Two headlamps and a stereo camera look out through a slot in a robot's nose. They sit in three rooms of a black plastic carrier and must come out to the rear as one set.

Datum: middle of the carrier's back face, which measures 286 × 27 mm.
- Lamps at x ±98: 64 × 18 mm, 3 W each. Camera at x 0: 90 × 20 mm, 2 W.
- Each unit has two M3 threads in its back, 40 mm apart and 7 deep, and its lead leaves at the middle of the back.
- The carrier has pilot holes for 3.5 mm tapping screws at x ±56 and ±137.
- No stray light between the rooms. The heat has to leave through the back.
- One for each of 200 robots a year.

One metal plate across the whole back closes all three rooms, aligns the units and draws their heat away. Aluminium 5052 sheet conducts well and, anodised black, also radiates well.

At 2 mm it is stiff enough for units this light, and an M3 × 8 screw still enters 6 of the 7 mm of thread. The plate is as long as the carrier, 286 mm, but twice as high, 54 mm, with 10 mm corners.

It has six 3.4 mm holes for the units, four of 4 mm for the tapping screws, and three of 12 mm for the leads. Undoing the four tapping screws frees the set. All of its shape is one laser cut; the anodising follows.

The heat sets the height. A plate of 27 mm has only one side in open air, and its 77 cm² shed about 0.08 W per kelvin, at 10 W/m²K. Even if 2 of the 8 W leave as light, the other 6 W would hold it nearly 80 K above the air in the nose, too hot for the lamps and the camera. At 54 mm, 154 cm² lie open behind and another 77 cm² in front, above and below the carrier. The strips in front get little draught, so the black finish matters: over both sides, radiation gives about 6 W/m²K and the air about 4. That makes 0.23 W per kelvin, and a rise of about 26 K.

The plate ends nearly 10 mm under the screen's frame and 2 mm over the sill at the nose's lower edge. It stays flat, as the battery's leads rise only 13 mm behind it, where lips folded rearward would meet them. The temperature with 8 W on it still has to be tested.

The model, in build123d:

```python
"""Lamp plate. Carries and cools both lamps and the camera; with four screws out, it comes off the carrier's back with them."""

import math
from collections import namedtuple
from build123d import *

Bore = namedtuple("Bore", "at along d depth kind countersink", defaults=("drill", 0))
DOWN = (0, 0, -1)
SIDES = (-1, 1)
PITCH = {2: 0.4, 2.5: 0.45, 3: 0.5, 4: 0.7, 5: 0.8, 6: 1, 8: 1.25, 12: 1.75, 16: 2}  # ISO 261 coarse
CLEAR = {2: 2.4, 2.5: 2.9, 3: 3.4, 4: 4.5, 5: 5.5, 6: 6.6, 8: 9}  # ISO 273 medium


def tan(angle):
    return math.tan(math.radians(angle))


def holes_at(points, z, d, depth, kind="drill", sunk=0, along=DOWN):
    return [Bore((*p, z), along, d, depth, kind, sunk) for p in points]


LAMP_PLATE = (286, 54, 2)  # twice the carrier's height, and anodised black, to shed the heat
LAMP_PITCH = 196
HEADLAMP, STEREO, LAMP_SCREWS = (64, 18, 16), (90, 20, 17), 40
SLOT_UNITS = [(-LAMP_PITCH / 2, "Headlamp", HEADLAMP, "Slot pane"), (0, "Stereo camera", STEREO, "Camera pane"), (LAMP_PITCH / 2, "Headlamp", HEADLAMP, "Slot pane")]
LAMP_BOLTS, LAMP_PLATE_SCREWS = [(x + s * LAMP_SCREWS / 2, 0) for x, *_ in SLOT_UNITS for s in SIDES], [(s * x, 0) for x in (56, 137) for s in SIDES]


def spot(at, way, x=None):
    """A place whose z points along way."""
    return Plane(origin=at, z_dir=way, x_dir=x).location


def oblong(length, width, radius=0, centre=(0, 0), plane=Plane.XY):
    with BuildSketch(plane) as sketch:
        with Locations(centre):
            if length == width <= 2 * radius:
                Circle(length / 2)
            elif 2 * radius >= min(length, width):
                SlotOverall(max(length, width), min(length, width), rotation=90 * (width > length))
            elif radius:
                RectangleRounded(length, width, radius)
            else:
                Rectangle(length, width)
    return sketch.sketch


def drilled(holes):
    """Cuts holes; a blind thread is drilled three pitches deeper and ends in the drill's point."""
    cutters = []
    for hole in holes:
        r, lead = hole.d / 2, hole.d / 4
        mouth = [(hole.countersink / 2, -lead), (hole.countersink / 2, 0), (r, hole.countersink / 2 - r)] if hole.countersink else [(r, -lead)]
        floor = [(0, hole.depth)]
        if hole.kind == "blind tap":
            core, deep = r - PITCH[hole.d] / 2, hole.depth + 3 * PITCH[hole.d]
            floor = [(core, hole.depth), (core, deep), (0, deep + core * tan(31))]
        elif "blind" in hole.kind:
            core, deep = r - 0.1 * ("ream" in hole.kind), hole.depth + 0.8
            floor = [(core, hole.depth)] * (core < r) + [(core, deep), (0, deep + core * tan(31))]
        section = Face(Wire.make_polygon([(u, 0, v) for u, v in [(0, -lead), *mouth, (r, hole.depth), *floor]]))
        cutters.append(spot(hole.at, hole.along) * Solid.revolve(section, 360, Axis.Z))
    add(cutters, mode=Mode.SUBTRACT)


def slab(length, width, height, radius=0, centre=(0, 0), z=0, mode=Mode.ADD):
    extrude(oblong(length, width, radius, centre, Plane.XY.offset(z)), height, mode=mode)


def make_plate(size, radius=0, holes=(), centre=(0, 0)):
    with BuildPart() as piece:
        slab(*size, radius, centre)
        if holes:
            drilled(holes)
    return piece.part


t = LAMP_PLATE[2]

result = make_plate(LAMP_PLATE, 10, holes_at(LAMP_BOLTS, t, CLEAR[3], t) + holes_at(LAMP_PLATE_SCREWS, t, 4, t) + holes_at([(x, 0) for x, *_ in SLOT_UNITS], t, 12, t))
```
